Inside a motor's holding brake, a thin steel disc must turn with the shaft yet slide freely along it. I need the piece between them.

Datum: its rear end, z = 0, plus toward the rotor. The shaft is 42 h6, with a shoulder at z = 30, a retaining ring at z = 0, and a 12 x 8 x 28 key that stands 3 mm out. The disc is 2.6 mm thick and lies at z = 4.5 to 7.1; its bore will be cut to whatever drive you choose, up to 90 mm across. The disc comes on from the rear, blind, with the rest of the brake.

A still armature surrounds your rear end. Its opening widens from 56 mm at z = -2.3 to 78 mm at z = 3.3. A fixed plate of 88 bore follows at z = 8.3 to 12.9.

Torque 89 N m, for holding only, dry. 3,000 a year.

A key or a few dogs would load a 2.6 mm disc hard at few places, so I spread the torque over an involute spline of module 2 with 32 teeth. At the 32 mm pitch radius, 89 N m is 2780 N. Even if only eight teeth bear, over about 3.5 mm of height, the pressure is 38 MPa.

The hub is C45, turned from hollow bar, hobbed and broached. The teeth end at z = 14. The rest is a plain 58 mm collar, just under the 59 mm root circle, so the hob runs out freely. Hub length is 30 mm, shoulder to ring.

The rear end tapers from 68 to 54 mm over 3 mm. That leads the disc onto the teeth, and it keeps about 2 mm from the armature. The shaft key has about 16 mm of straight flank, and takes 4240 / (16 x 3) = 88 MPa. About 4 mm of metal stays over the keyway, and 2 mm at the tapered end.

The part in CadQuery (millimetres):

```python
"""Brake hub."""

from math import acos, cos, degrees, radians, sin, tan
import cadquery as cq

LEAD_IN = 0.5
SPLINE_MODULE = 2
SPLINE_TEETH = 32
SPLINE_L = 14
PRESSURE_ANGLE = 20
BRAKE_HUB_D, BRAKE_HUB_L, HUB_NOSE_D, HUB_NOSE_L = 58, 30, 54, 3
SHAFT_D = 41.99
KEY_W = 12
KEY_HUB_DEPTH = 3.3


def polar(r, angle):
    return r * cos(radians(angle)), r * sin(radians(angle))


def spline_outline(root, tip, thicker):
    """Involute teeth between two radii; thicker is added to each tooth at the pitch circle."""
    pitch_r = SPLINE_MODULE * SPLINE_TEETH / 2
    base_r = pitch_r * cos(radians(PRESSURE_ANGLE))

    def half_angle(r):
        roll = lambda x: tan(acos(min(base_r / x, 1))) - acos(min(base_r / x, 1))
        return 90 / SPLINE_TEETH + degrees(thicker / 2 / pitch_r + roll(pitch_r) - roll(r))

    radii = (root, (root + tip) / 2, tip)
    teeth = cq.Workplane("XY").moveTo(*polar(root, -half_angle(root)))
    for a in (k * 360 / SPLINE_TEETH for k in range(SPLINE_TEETH)):
        up, down = ([polar(r, a + side * half_angle(r)) for r in radii] for side in (-1, 1))
        teeth = (
            teeth.threePointArc(up[1], up[2])
            .threePointArc(polar(tip, a), down[2])
            .threePointArc(down[1], down[0])
            .lineTo(*polar(root, a + 360 / SPLINE_TEETH - half_angle(root)))
        )
    return teeth.close()


SPLINE_ROOT, SPLINE_TIP = SPLINE_MODULE * (SPLINE_TEETH / 2 - 1.25), SPLINE_MODULE * (SPLINE_TEETH / 2 + 1)
HUB_BORE, HUB_KEYWAY_W = round(SHAFT_D) + 0.015, KEY_W + 0.02  # H7, JS9
HUB_BLANK = [
    (HUB_NOSE_D / 2, 0),
    (SPLINE_TIP, HUB_NOSE_L),
    (SPLINE_TIP, SPLINE_L),
    (BRAKE_HUB_D / 2, SPLINE_L),
    (BRAKE_HUB_D / 2, BRAKE_HUB_L - LEAD_IN),
    (BRAKE_HUB_D / 2 - LEAD_IN, BRAKE_HUB_L),
]

r = HUB_BORE / 2
blank = (
    cq.Workplane("XZ")
    .polyline([(r, 0), *HUB_BLANK, (r + LEAD_IN, BRAKE_HUB_L), (r, BRAKE_HUB_L - LEAD_IN)])
    .close()
    .revolve(360, (0, 0), (0, 1))
)
keyway = cq.Workplane("XY").box(r + KEY_HUB_DEPTH, HUB_KEYWAY_W, BRAKE_HUB_L, centered=(False, True, False))

hub = (
    spline_outline(SPLINE_ROOT, SPLINE_TIP + 0.2, 0)
    .extrude(BRAKE_HUB_L)
    .intersect(blank)
    .cut(keyway)
)

result = hub
```
